Please design the top end of an upright helium filter, which is never opened. It passes oily gas into the inlet tube and gathers clean gas from the upper plate, 1.55 l/s at 3.2 kg/m³. Z runs down the shell's axis.

- Shell: end face at Z 36, 130 mm square; bore 118 mm, 15.5 mm deep. From X 51.5 and Y −35 out to the corner, the end is cut back 10 mm, as spanner room for the inlet.
- Inlet tube: 12.7 mm outside, top end at X 0, Y −47.5, Z 26.
- Upper plate: 114 mm across, pushed up to Z 50 by a 147 N spring.
- Couplings: 7/8-20 UNEF studs with 30 mm hexagons and 22.5 × 2 mm O-rings. Their pressed-in retainers, 18 mm across, end 19.6 mm behind the seat and must not work loose.
- Seats: inlet X 51.5, Y −47.5, Z 17, facing +X; outlet X −61.5, Y 47.5, Z 15.5, facing −X.

Yearly number 1,000. Pressure 25 bar, proof 36 bar, 5 to 70 °C. Keep it light.

Two gas paths have to cross one block without meeting. I mill it from 6061-T6 plate, with two straight 12 mm drillings. The inlet one leads only to the tube's socket. The outlet one is fed from a 110 mm recess, 10 mm deep, where clean gas gathers. In the 11.5 mm risers, 1.55 l/s runs at 15 m/s, a velocity head of 0.5 × 3.2 × 15² = 360 Pa.

The spigot fits the shell with 0.05 mm a side, for vacuum brazing. At 25 bar the end load is 2.5 × 10,900 = 27,000 N, which puts 27,000 / (π × 118 × 14) = 5 MPa on the 14 mm lap. The spigot's rim overlaps the plate by 2 mm and stops it.

The ports are 20 mm deep, so their floors hold the retainers within 0.4 mm. Counterbores 1.5 mm deep squeeze the O-rings by 25%. A 72 mm pocket saves 0.24 kg.

The part in CadQuery (millimetres):

```python
"""Head."""

import cadquery as cq

WIDTH = 130
HEAD_T = 36
HALF = WIDTH / 2
ENTRY = 0.5
SPIGOT_D, SPIGOT_BORE, SPIGOT_H = 117.9, 110, 14  # a brazed lap of over three walls, whose rim backs the upper plate
HEAD_R, HEAD_EDGE_R = 10, 2
RING_OD, RING_ID, RING_DEPTH, RING_R, RING_EDGE_R, SPOT_D, SPOT_DEPTH = 92, 69, 3, 1.5, 1, 30, 0.2
PORT_Y, INLET_Z, OUTLET_Z = 47.5, 17, 15.5
INLET_X, INLET_NOTCH, OUTLET_X, OUTLET_NOTCH = 51.5, 48, 61.5, 38
LEDGE_Z, LEDGE_R = 34, 6.5  # a ledge in the inlet notch covers the pressure wall, and clears a socket 42 across
RELIEF_W = 30
PORT_DEPTH, PORT_THREAD_L, PORT_DRILL, PORT_SEAL_D, PORT_SEAL_DEPTH = 20, 17, 21, 26.5, 1.5
PASSAGE_D, PASSAGE_PAST, RISER_D, PLENUM_Z, POCKET_D, POCKET_Z = 12, 7, 11.5, 40, 72, 18
SOCKET_D = 12.8
SOCKET_L = 14
SOCKET_Z = PLENUM_Z - SOCKET_L
STUD_D = 22.225


def cylinder(d, length, origin=(0, 0, 0)):
    return cq.Workplane("XY", origin=origin).circle(d / 2).extrude(length)


INLET = cq.Plane(origin=(INLET_X, -PORT_Y, INLET_Z), xDir=(0, 0, 1), normal=(1, 0, 0))
OUTLET = cq.Plane(origin=(-OUTLET_X, PORT_Y, OUTLET_Z), xDir=(0, 0, 1), normal=(-1, 0, 0))

groove = (
    cq.Workplane("XY")
    .circle(RING_OD / 2)
    .circle(RING_ID / 2)
    .extrude(RING_DEPTH)
    .faces(">Z")
    .edges()
    .fillet(RING_R)
)
groove_mouth = cq.selectors.BoxSelector((-RING_OD / 2, -RING_OD / 2, -0.1), (RING_OD / 2, RING_OD / 2, 0.1))

part = (
    cq.Workplane("XY")
    .rect(WIDTH, WIDTH)
    .extrude(HEAD_T)
    .edges("|Z")
    .fillet(HEAD_R)
    .faces("<Z")
    .edges()
    .fillet(HEAD_EDGE_R)
    .cut(groove)
    .edges(groove_mouth)
    .fillet(RING_EDGE_R)
    .cut(cylinder(SPOT_D, SPOT_DEPTH))
    .union(cylinder(SPIGOT_D, SPIGOT_H, (0, 0, HEAD_T)))
    .faces(">Z")
    .edges()
    .chamfer(ENTRY)
)
for d, z in (SPIGOT_BORE, PLENUM_Z), (POCKET_D, POCKET_Z):  # the room in which the clean gas gathers
    part = part.cut(cylinder(d, HEAD_T, (0, 0, z)))

ledge_notch = (
    cq.Workplane("YZ", origin=(INLET_X, -HALF, 0))
    .rect(2 * INLET_NOTCH, 2 * LEDGE_Z)
    .extrude(HALF)
    .edges("|X")
    .fillet(LEDGE_R)
)
part = part.cut(ledge_notch)

for port, notch in (INLET, RELIEF_W), (OUTLET, OUTLET_NOTCH):
    relief = cq.Workplane(port).center(0, HALF - PORT_Y).rect(WIDTH, 2 * notch).extrude(HALF)
    part = (
        part.cut(relief)
        .copyWorkplane(cq.Workplane(port))
        .pushPoints([(0, 0)])
        .cboreHole(STUD_D, PORT_SEAL_D, PORT_SEAL_DEPTH, PORT_THREAD_L)
        .pushPoints([(0, 0)])
        .hole(PORT_DRILL, PORT_DEPTH)
        .pushPoints([(0, 0)])
        .hole(PASSAGE_D, abs(port.origin.x) + PASSAGE_PAST)
        .cut(cylinder(RISER_D, HEAD_T, (0, port.origin.y, port.origin.z)))
    )

part = part.cut(cylinder(SOCKET_D, HEAD_T, (0, -PORT_Y, SOCKET_Z)))

result = part
```
